- Carries the upper half of a progressive die under the press slide.
- Datum: centre of the underside, x along the feed.
- Guide bushes, 58 mm seats: (±710, -290) and (±690, 290).
- Slide: M20 bolts in T-slots running along x, at y = ±150.
- Below: four tool sections, 500 mm wide and 1,600 mm long together, with 32 M10 screws and eight 12 mm dowels; stop blocks at (±826, ±234). Centres come from the die's hole chart.
- 82 die springs, 32 mm holes, up to 2.5 kN each. Each must be preloaded and changed from above.
- 34 shoulder screws, 60 mm under the head, carry sprung plates whose backs hang 48 mm below the datum. Each takes up to 11.5 kN, and its head rises 8 mm.
- Punch screws must be reachable from above.
- The half weighs about 790 kg and is turned over by crane.
- Room: 2,050 x 850 mm. Needed: 10 a year.

The slide backs this plate over its whole face, so it needs thread depth and true bores more than strength. S235, 50 mm thick, is milled, stress relieved, faced, ground and then bored.

The body is 1,700 x 500 mm, just covering the sections and stop blocks. Only four ears, 44 mm in radius, reach out to the bushes. That saves weight against a full rectangle and leaves 15 mm of metal round each bore.

Each spring passes through the shoe under an M36 x 1.5 thread, so its plug preloads it alone. Shoulder-screw heads sit in counterbores 38 mm deep, on a 12 mm floor. That matches the 60 mm shoulder and leaves ample height for the rise. Under a head, 11.5 kN on 111 mm² is 103 MPa. Through holes over the punch screws let a key in.

End slots 22 mm wide take the slide's bolts, and pockets at front and rear leave a 25 mm ledge for clamps. M16 threads in the long edges and M12 threads in the ends serve the lifting gear.

The part in CadQuery (millimetres):

```python
"""Upper shoe."""

import cadquery as cq

PITCH = 145
LINE = [PITCH * k for k in range(-4, 7)]  # where one panel meets the next
STATION = [x - 68 for x in LINE]
TRAVEL = 6
RESERVE = 2  # left behind the strippers at the bottom of the stroke
SEAMS = (-800, -278, 100, 524, 800)
PLATE_W = 500
SECTIONS = range(4)
SHOE_L = 1700
SHOE_T = 50
STRIPPER_T, STRIPPER_BACK_T, HOLDER_T, PUNCH_BACK_T = 18, 18, 20, 20
GAP_Z = STRIPPER_T + STRIPPER_BACK_T
HOLDER_Z = GAP_Z + TRAVEL + RESERVE
PUNCH_BACK_Z = HOLDER_Z + HOLDER_T
UPPER_SHOE_Z = PUNCH_BACK_Z + PUNCH_BACK_T
UPPER_H = UPPER_SHOE_Z + SHOE_T
STOP_W = 32
THREAD = {4: 0.7, 6: 1, 8: 1.25, 10: 1.5, 12: 1.75, 16: 2, 24: 3}
CLEAR = {4: 4.8, 6: 7, 8: 9, 10: 11, 12: 13.5}
SINK = {4: (8, 6), 6: (11, 7), 8: (15, 9), 10: (18, 11), 12: (20, 13)}
TAP_DEPTH = 26
DOWEL_D = 12
DOWEL_IN = 24
DRIFT_D = 8
BUSH_SEAT_D = 58
EAR_R, EAR_BLEND = 44, 20  # the upper shoe's ears
PUNCH_L = 60
RIB_DEPTH = 2
FORM_L, FIRST_L = PUNCH_BACK_Z - TRAVEL, PUNCH_L + 1  # a punch that ends on the strip; one that cuts ahead of the others
CAP_D = 36
CAP_PITCH = 1.5
CAP_TAP = 24
BOLT_L = 60
BOLT_SINK = (20, UPPER_H - GAP_Z - BOLT_L)
HOLDER_SINK = (18, 22)
SLOT_W, SLOT_DEPTH = 22, 36  # for M20 bolts in DIN 650 T-slots 22
CLAMP_POCKET, CLAMP_LEDGE = (70, 40), 25
RING_D = 16
RING_DEPTH = 28
SLING_X = 580
LUG_SCREW_Y = 45


def rows(xs, *ys):
    """Places at each x, at each y on both sides of the strip's centre line."""
    return [(x, side * y) for x in xs for y in ys for side in ((-1, 1) if y else (1,))]


def repeat(offsets, places):
    return [(x + u, y + v) for x, y in places for u, v in offsets]


def inset(by):
    """The x of places so far in from both ends of each section."""
    return [x for a, b in zip(SEAMS, SEAMS[1:]) for x in (a + by, b - by)]


def rect(length, width):
    return [(-length / 2, -width / 2), (length / 2, -width / 2), (length / 2, width / 2), (-length / 2, width / 2)]


def flipped(corners):
    return [(x, -y) for x, y in corners[::-1]]


ENDS = list(zip(SEAMS, SEAMS[1:]))
MID = [(a + b) / 2 for a, b in ENDS]
SCREW_INSET = 18
DOWEL_INSET = 95
DOWEL_Y = 220
BOSS_Y = 160
RIB_Y = 134
SCREW_Y = PLATE_W / 2 - SCREW_INSET
POST_Y, POST_X = 290, {-1: 710, 1: 690}  # the rear pair stands closer, so the halves close one way round only
POSTS = [(end * x, side * POST_Y) for end in (-1, 1) for side, x in POST_X.items()]
STOPS, STOP_THREADS = rows((-826, 826), (PLATE_W - STOP_W) / 2), rows((-11, 11), 0)
STOP_SCREWS = repeat(STOP_THREADS, STOPS)
SCREWS = rows(inset(SCREW_INSET) + MID, SCREW_Y)
SCREWS += rows((-605, -424, -215, 80, 185, 462, 660, 750), 0)
DOWELS = list(zip(inset(DOWEL_INSET), [-DOWEL_Y, DOWEL_Y] * len(SECTIONS)))
SPRINGS = rows((-720, -630, -350, -250, -200, -150, 40, 130, 180, 275, 335, 385, 485, 570, 665, 760), 45, 125)
SPRINGS += rows((-540, -490), 45, 110) + rows([-405], 110)  # these clamp the strip round the boss punches
SPRINGS += rows((-250, -130), 175) + rows([-100], 45, 95)  # more of them where the stripper forms the dimples
BOLTS = rows((-750, -570, -320, -250, -150, 70, 125, 310, 500, 555, 770), 85)
BOLTS += rows((-610, -190, -60, 270, 350), 85) + rows([-580], 125)  # the long strippers' middles carry most of the preload
UPPER_SLOTS = rows((-SHOE_L / 2, SHOE_L / 2), 150)
PANEL_Y, MISMATCH = 182, 0.2  # the cut-off stays just outside the end that the edge punch has cut
STEM_X, STEM_Y, CUT_OFF_Y = 10, -30, PANEL_Y + MISMATCH + 9
CUT_OFF = [(-100, -9), (-STEM_X, -9), (-STEM_X, STEM_Y), (STEM_X, STEM_Y), (STEM_X, -9), (47, -9), (47, 9), (-100, 9)]
PUNCHES = {
    "Boss punch": (rect(112, 44), rows([STATION[1]], BOSS_Y), FORM_L, 6, rows((-35, 35), 0)),
    "Long slot punch": (rect(10, 220), [(STATION[1] + 50, 0)], FIRST_L, 4, rows([0], 0, 32, 64, 96)),
    "Short slot punch": (rect(8, 56), [(STATION[2] - 38, 0)], PUNCH_L, 4, rows([0], 16)),
    "Rib punch": (rect(100, 8), rows([STATION[4]], RIB_Y), FORM_L + RIB_DEPTH, 4, rows((-35, 35), 0)),
    "Window punch": (rect(32, 95), rows([STATION[6]], 70), PUNCH_L, 6, rows([0], 0, 30)),
    "Edge punch": (rect(100, 8), rows([STATION[6]], PANEL_Y + 4), PUNCH_L, 4, rows((-35, 0, 35), 0)),
    "Parting punch": (rect(8, 330), [(LINE[7], 0)], FIRST_L, 4, rows([0], *range(0, 151, 30))),
    "Rear cut-off punch": (CUT_OFF, [(LINE[9], CUT_OFF_Y)], PUNCH_L, 6, rows((-80, 25), 0)),
    "Front cut-off punch": (flipped(CUT_OFF), [(LINE[9], -CUT_OFF_Y)], PUNCH_L, 6, rows((-80, 25), 0)),
}
PUNCH_SCREWS = {d: [p for _, places, _, size, screws in PUNCHES.values() if size == d for p in repeat(screws, places)] for d in (4, 6)}
NOTCH_R = 8
LUG_SCREWS = rows((-SHOE_L / 2, SHOE_L / 2), LUG_SCREW_Y)


def pockets(body, places, length, width, depth):
    """Cuts round-cornered pockets from the underside up to the given depth."""
    tools = cq.Workplane("XY").pushPoints(places).rect(length, width).extrude(depth).edges("|Z").fillet(NOTCH_R)
    return body.cut(tools)


def holes(body, places, z, d, depth):
    """Flat-bottomed holes: downward from the height z, or upward from the underside if z is 0."""
    tools = cq.Workplane("XY", origin=(0, 0, z)).pushPoints(places).circle(d / 2).extrude(-depth if z else depth)
    return body.cut(tools)


def tapped(body, mouths, d, depth):
    """Blind threads, drilled three pitches deeper; each mouth's z axis points out of the metal."""
    for mouth in mouths:
        drilled = cq.Workplane(mouth).circle((d - THREAD[d]) / 2).extrude(-(depth + 3 * THREAD[d]))
        thread = cq.Workplane(mouth).circle(d / 2).extrude(-depth)
        body = body.cut(drilled.union(thread))
    return body


shoe = cq.Workplane("XY").box(SHOE_L, PLATE_W, SHOE_T, centered=(True, True, False))
for x, y in POSTS:
    ear = cq.Workplane("XY", origin=(x, y / 2, 0)).slot2D(POST_Y + 2 * EAR_R, 2 * EAR_R, 90).extrude(SHOE_T)
    shoe = shoe.union(ear)
shoe = (
    shoe.edges("|Z")
    .filter(lambda e: abs(e.Center().y) < PLATE_W / 2 + 1 and abs(e.Center().x) < SHOE_L / 2 - 1)
    .fillet(EAR_BLEND)
)
shoe = pockets(shoe, UPPER_SLOTS, 2 * SLOT_DEPTH, SLOT_W, SHOE_T)
shoe = pockets(shoe, rows([0], PLATE_W / 2), *CLAMP_POCKET, SHOE_T - CLAMP_LEDGE)
for places, d in ((POSTS, BUSH_SEAT_D), (DOWELS, DRIFT_D), (BOLTS, CLEAR[12]), (SCREWS + STOP_SCREWS, CLEAR[10]),
                  (SPRINGS, CAP_D - CAP_PITCH)):
    shoe = holes(shoe, places, 0, d, SHOE_T)
shoe = holes(shoe, DOWELS, 0, DOWEL_D, DOWEL_IN)
for d, places in PUNCH_SCREWS.items():  # a punch is unscrewed through these, and drawn out through its stripper
    shoe = holes(shoe, places, 0, SINK[d][0], SHOE_T)
for places, sink in ((SPRINGS, (CAP_D, CAP_TAP)), (BOLTS, BOLT_SINK), (SCREWS, HOLDER_SINK), (STOP_SCREWS, SINK[10])):
    shoe = holes(shoe, places, SHOE_T, *sink)
slings = rows((-SLING_X, SLING_X), PLATE_W / 2)  # for a four-leg sling, which sets the half level on the posts
shoe = tapped(shoe, [cq.Plane((x, y, SHOE_T / 2), (0, 0, 1), (0, y, 0)) for x, y in slings], RING_D, RING_DEPTH)
shoe = tapped(shoe, [cq.Plane((x, y, SHOE_T / 2), (0, 0, 1), (x, 0, 0)) for x, y in LUG_SCREWS], 12, TAP_DEPTH)

result = shoe
```
